- Front stop for the battery of a 600 g drone; it cushions the pack in a hard landing.
- x from the centre line, z up from the belly's ground line.
- It is glued to a thin upright plate. The pack's front face, x = ±19 and z = 9.5 to 44.5, rests against it.
- The plate has cooling windows on both sides from x = ±20.5 outward, which must stay open.
- Two middle windows must be closed: x = ±12, z = 15 to 27 and z = 35.5 to 43.5.
- The pack weighs 180 g. Take 8 g forward, so 14 N.
- The pad's thickness sets where the pack sits, and so the aircraft's balance. Keep it to 6 mm at most.
- The pack is changed after every flight. 300 a year.

A soft-cased lithium pack shouldn't stop against a hard plate, so this is a block of foam, cut by a steel-rule die.

It is 36 mm wide and 35 mm high, nearly the pack's whole end face. The two middle windows leave 480 of its 1260 mm² with nothing behind, so 14 N presses the rest with 18 kPa. Soft upholstery foam would go nearly flat at that. It has to be a closed-cell foam, such as soft neoprene sponge, that gives by a quarter at 20 to 35 kPa: it then yields by 0.5 to 0.9 mm and still cushions. The width leaves 2.5 mm to the cooling windows on each side, while the block covers both middle ones and makes the air go round the pack.

I keep it to 4 mm thick. Each extra millimetre would move 180 g of the aircraft's 600 g aft by as much, and the balance by 0.3 mm. The corners have a 2 mm radius, so they don't peel as packs slide in and out.

The part in CadQuery (millimetres):

```python
"""Battery pad, drawn lying flat: x across, y up the plate, z through its thickness, from the pack to the plate.

Its middle, x = y = 0 here, sits at x = 0, z = 27.5 in the aircraft, so it covers z = 10 to 45 there.
"""

import cadquery as cq

BATTERY_PAD = (36, 35, 4)

pad = (
    cq.Workplane("XY")
    .box(*BATTERY_PAD, centered=(True, True, False))
    .edges("|Z")
    .fillet(2)
)

result = pad
```
